- Guides the plunger of a trip solenoid and insulates it from the live coil around it.
- Datum: inner face of the yoke's front leg, y along the axis, in mm.
- Core: flange 7 diameter up to y = 0.8, then a 5.5 body up to y = 5.0. Magnetic pull presses the flange against the bobbin with up to 35 N.
- Plunger: 5.2 diameter, 9.4 long. It travels 3.7 from the core's end, then must be stopped.
- Coil: 7.4 inside diameter.
- Yoke's rear leg: 7.3 hole, from y = 13.7 to 14.7.
- Case: a rib at y = 19.2 backs the bobbin.
- Near hot copper, in ambient up to 60 °C. Flame-retardant.
- Make 1,000,000 a year.

Only 1.1 mm lies between plunger and coil on each side, so the bobbin is a thin tube with no flanges. Glass-filled PBT stays stiff next to hot copper, and moulding gives the closed end in the same piece.

The outside is 7.2 mm, which passes through both coil and yoke. The bore is 5.6 mm round the core. Past the core it tapers to 5.38 mm at the bottom, so the mould's core pin pulls out and the plunger still has 0.18 mm of play. The wall is 0.8 to 0.9 mm.

The tube begins at y = 0.8, against the core's flange. Its 1 mm floor starts at y = 18.1, exactly where the plunger's stroke ends, and has a 2 mm hole. The far end stands 0.1 mm from the case rib, which takes the push from the core.

CAD program (build123d, mm):

```python
"""Bobbin. Its z is the brief's y, from the same datum."""

from build123d import *

BOBBIN_D = 7.2
BOBBIN_BORE = 5.6
CORE_L = 5
PLUNGER_L = 9.4
STROKE = 3.7
FLANGE_T = 0.8
BOBBIN_L = CORE_L + STROKE + PLUNGER_L + 1


def revolved(profile):
    with BuildPart() as piece:
        with BuildSketch(Plane.XZ):
            Polygon(*profile, align=None)
        revolve(axis=Axis.Z)
    return piece.part


bore, body = BOBBIN_BORE / 2, BOBBIN_D / 2

result = revolved([(bore, FLANGE_T), (body, FLANGE_T), (body, BOBBIN_L), (1, BOBBIN_L), (1, BOBBIN_L - 1), (bore - 0.11, BOBBIN_L - 1), (bore, CORE_L)])
```
